A spindle's rear bearings must follow the shaft as it grows 0.14 mm with heat, so they sit in a part that slides in a hardened 72 mm steel bore, 43 mm long. Measured rearward from that bore's floor, two bearings of 62 mm outside diameter and an 8 mm spacer fill 6.3 to 42.3 mm, six 8 mm springs on a 63 mm circle push the part rearward with 435 N, and a 3 mm pin at 30° on the same circle stands 4 mm out of the floor to stop rotation. The floor has to catch the part after 0.3 mm of forward travel; sideways load is 800 × 61 / 295 = 165 N, the shaft turns inside at 30,000 rpm with inner rings 44 mm across, and 600 a year are to be made.

If this part sticks, the preload is lost; if it is loose, the shaft's tail wanders. It is therefore ground to 71.985 mm, 0.015 mm under its bore. I chose 100Cr6, turned from tube, hardened, and ground inside and out in one holding. It expands nearly as much as the steel bore, so the play hardly changes with heat.

- **Length:** 42 mm, covering both bearings and guiding over more than half its diameter.
- **Lip:** 6 mm thick with a 54 mm bore. It pushes on the outer ring only, clears the turning inner ring by 5 mm, and gives the springs a flat face to land on.
- **O-rings:** two grooves, 22 mm apart, take 1.5 mm cord. The rings are squeezed by only 13%, so they centre and damp the carrier yet let it slide.
- **Pin pocket:** 3.6 mm wide and 5 mm deep. The pin enters by 3.7 mm, and by 4 mm once the floor has caught the part, which leaves 1 mm to spare. A 4 mm pocket would leave nothing: the pin would touch its bottom as the floor catches the part, and a pin that stood out any further would stop it before the floor did. The deeper pocket leaves 1 mm of the lip behind it.
- **Wall:** 5 mm, and 3.7 mm under the grooves.

The part in build123d (millimetres):

```python
"""Bearing carrier. Two greased O-rings centre and damp it. The bore's floor stops it before a pulled shaft rubs anywhere.
z runs rearward from the lip's front face, which stands 0.3 mm behind that floor."""

from build123d import *


class Holes:
    def __init__(self, circle, angles, z, d, depth, flat=False, tap=None, tapped=0):  # depth < 0: forward
        self.circle, self.angles, self.z, self.d, self.depth = circle, angles, z, d, depth
        self.flat, self.tap, self.tapped = flat, tap, tapped


class Bearing:
    def __init__(self, bore, outside, width, land):
        self.bore, self.outside, self.width, self.land = bore, outside, width, land


def polar(circle, angle, z):
    return Rot(Z=angle) * Pos(circle / 2, 0, z)


EDGE = 0.3
ROOT_R = 0.6
GROOVE_W = {1.5: 2, 2: 2.65, 2.5: 3.15}  # by the O-ring's cord
CARRIER_SEALS = (13, 35)
CARRIER_ROOT_D = 69.4
REAR = Bearing(35, 62, 14, 44)
REAR_AT = 338
REAR_SPACER_L = 8
REAR_NUT_AT = REAR_AT + 2 * REAR.width + REAR_SPACER_L
CARRIER_D = 72
LIP_L = 6
REAR_LIP_D = 54
CARRIER_AT = REAR_AT - LIP_L
PRELOAD_CIRCLE = 63
DOWEL = 30
CARRIER_PLAY = 0.015
CARRIER_L = REAR_NUT_AT - CARRIER_AT
CARRIER_HOLES = {"dowel pocket": Holes(PRELOAD_CIRCLE, [DOWEL], 0, 3.6, 5, flat=True)}  # the pin stands out by 4


def turned(start, outside, bore=(), edge=EDGE, roots=()):
    """Revolves a section, chamfers its square edges and rounds its roots (diameter, z).
    A step is (diameter, end[, chamfer]); two diameters: a cone."""
    sides = []
    for steps in (outside, bore or [(0, outside[-1][1], 0)]):
        z, side = start, {}
        for d, end, *size in steps:
            for diameter, level in zip(d if isinstance(d, tuple) else (d, d), (z, end)):
                side[diameter / 2, level] = size[0] if size else edge
            z = end
        sides.append(list(side.items()))
    corners = sides[0] + sides[1][::-1]
    points = [Vector(point) for point, _ in corners]
    with BuildSketch(Plane.XZ) as section:
        Polygon(*points, align=None)
        for k, (_, size) in enumerate(corners):
            before, after = points[k] - points[k - 1], points[(k + 1) % len(points)] - points[k]
            if size and before.normalized().cross(after.normalized()).Z > 0.99:
                chamfer(section.vertices().sort_by_distance(points[k])[0], size)
        for d, z in roots:
            fillet(section.vertices().sort_by_distance((d / 2, z))[0], ROOT_R)
    revolve(section.sketch, Axis.Z)


def ring(inner, outer, start, end, mode=Mode.ADD):
    with BuildSketch(Plane.XY.offset(start)) as section:
        Circle(outer / 2)
        if inner:
            Circle(inner / 2, mode=Mode.SUBTRACT)
    extrude(section.sketch, end - start, mode=mode)


def groove(face_d, root_d, start, end):
    ring(*sorted((face_d, root_d)), start, end, Mode.SUBTRACT)


def seal_groove(face_d, root_d, middle, cord):
    groove(face_d, root_d, middle - GROOVE_W[cord] / 2, middle + GROOVE_W[cord] / 2)


def mouths(holes, cross=False):
    """Where the holes of a pattern begin, each with z pointing into the metal."""
    turn = -90 if cross else 180 * (holes.depth < 0)
    return [polar(holes.circle, angle, holes.z) * Rot(Y=turn) for angle in holes.angles]


def blend(part, d, z, radius=ROOT_R):
    """Rounds the circular edge of this diameter at z."""
    fillet(part.edges().filter_by(GeomType.CIRCLE).sort_by_distance((d / 2, 0, z))[0], radius)


UP = (Align.CENTER, Align.CENTER, Align.MIN)


def drilled(patterns, cross=False):
    for holes in patterns.values():
        with Locations(*mouths(holes, cross)):
            Cylinder(holes.d / 2, abs(holes.depth), align=UP, mode=Mode.SUBTRACT)
            if holes.tap:
                Cylinder(holes.tap[0] / 2, holes.tapped, align=UP, mode=Mode.SUBTRACT)


with BuildPart() as part:
    turned(0, [(CARRIER_D - CARRIER_PLAY, CARRIER_L, 0.5)], [(REAR_LIP_D, LIP_L), (REAR.outside, CARRIER_L)])
    blend(part, REAR.outside, LIP_L)
    for z in CARRIER_SEALS:
        seal_groove(CARRIER_D, CARRIER_ROOT_D, z, 1.5)
    drilled(CARRIER_HOLES)

result = part.part
```
